A tilt cylinder's closed end hangs on a 30 mm loader pin, which crosses the cylinder's axis at right angles between ears 102 mm apart. This part closes the barrel and carries that pin. Measured from the pin's axis, the barrel's end face is at 26 mm; the barrel is 95 mm outside and 82.55 mm inside, and its last 3 mm are bevelled down to 83.5 mm. The rod's tip must stop against this part at 35 mm, hitting with up to 84 kN, and an oil hole in the barrel begins at 39 mm and must stay open. The pin pushes with 107 kN and pulls with 84 kN, and swings slowly in mud. At the outer stop the joint to the barrel carries 107 kN. Inside there is oil at 200 bar. The pin is greased through an M8 x 1 nipple. The yearly need is 500.

Cap and lug are one piece of S355, turned and milled from a sawn slug, since 500 a year is too few for forging dies.

The lug is 100 mm long and 50 mm wide. Beside the pin that leaves 19.85 × 100 mm, so the pull causes 42 MPa. The bore is 30.15 mm, for play, and is finished after welding, which would distort it. A groove 5 mm wide leads grease round the pin from the tapped hole, which enters 60° off the cylinder's axis.

An 82.45 mm pilot centres the barrel and ends at 35 mm as the rod's stop. Behind it a small step holds the barrel 2 mm off the bevel's root. The root run melts this step, with the pilot as backing, so the weld takes in the whole wall: 107 kN on 1,736 mm² is 62 MPa.

CAD program (CadQuery, mm):

```python
"""Base end. x = 0 is the back of the lug, 21 mm from the pin's axis; the barrel lies toward -x and the pin runs along z."""

import math

import cadquery as cq

BORE = 82.55
BASE_PIN = 30
PLAY, PIN_PLAY = 0.1, 0.15
GREASE = 8
GREASE_SINK = 9.5
BARREL_D = 95
LUG_W, LUG_H, PIN_X, PIN_CHAMFER, GREASE_ANGLE = 50, 100, 21, 1, -60
PIN_BORE = BASE_PIN + PIN_PLAY
PIN_GROOVE_D, PIN_GROOVE_W = 32, 5  # leads the grease round the pin
CAP_T, LUG_FILLET, RIM_BLEND = 3, 3, 8.5
VEE_W, VEE_D, ROOT_GAP = 3, 83.5, 2  # weld groove; the root run melts the step that sets the gap, with the pilot as backing
PILOT_END, BARREL_END = -14, -VEE_W - ROOT_GAP
PILOT = [(PILOT_END, BORE - 3), (PILOT_END + 1.5, BORE - PLAY), (BARREL_END, BORE - PLAY), (BARREL_END, VEE_D), (-VEE_W, VEE_D), (0, BARREL_D)]


def base_rim():
    """Cap and lug, seen along the cylinder."""
    length = PIN_X + LUG_W
    return (
        cq.Workplane("YZ")
        .circle(BARREL_D / 2)
        .extrude(length)
        .union(cq.Workplane("YZ").rect(LUG_W, LUG_H).extrude(length))
        .edges("|X")
        .filter(lambda e: 1 < abs(e.Center().z) < BARREL_D / 2)
        .fillet(RIM_BLEND)
    )


lug = (
    cq.Workplane("XY")
    .moveTo(0, -LUG_W / 2)
    .lineTo(PIN_X, -LUG_W / 2)
    .threePointArc((PIN_X + LUG_W / 2, 0), (PIN_X, LUG_W / 2))
    .lineTo(0, LUG_W / 2)
    .close()
    .extrude(LUG_H, both=True)
)
pilot = (
    cq.Workplane("XY")
    .polyline([(PILOT_END, 0)] + [(x, d / 2) for x, d in PILOT] + [(0, 0)])
    .close()
    .revolve(360, (0, 0, 0), (1, 0, 0))
)

base = (
    cq.Workplane("XY")
    .center(CAP_T / 2, 0)
    .rect(CAP_T, BARREL_D + 2)
    .extrude(LUG_H, both=True)
    .union(lug)
    .edges("|Z")
    .filter(lambda e: abs(e.Center().x - CAP_T) < 0.01 and abs(e.Center().y) < BORE / 2)
    .fillet(LUG_FILLET)
    .intersect(base_rim())
    .union(pilot)
)

for plane, z in (("XY", LUG_H / 2), ("YX", -LUG_H / 2)):
    base = base.copyWorkplane(cq.Workplane(plane, origin=(PIN_X, 0, z))).cskHole(
        PIN_BORE, PIN_BORE + 2 * PIN_CHAMFER, 90, depth=LUG_H / 2
    )

base = base.cut(
    cq.Workplane("XY", origin=(PIN_X, 0, 0))
    .circle(PIN_GROOVE_D / 2)
    .extrude(PIN_GROOVE_W / 2, both=True)
)

along, across = math.cos(math.radians(GREASE_ANGLE)), math.sin(math.radians(GREASE_ANGLE))
grease_plane = cq.Plane(
    origin=(PIN_X + LUG_W / 2 * along, LUG_W / 2 * across, 0),
    xDir=(0, 0, 1),
    normal=(along, across, 0),
)
base = base.copyWorkplane(cq.Workplane(grease_plane)).cskHole(GREASE, GREASE_SINK, 90, depth=LUG_W / 2)

result = base
```
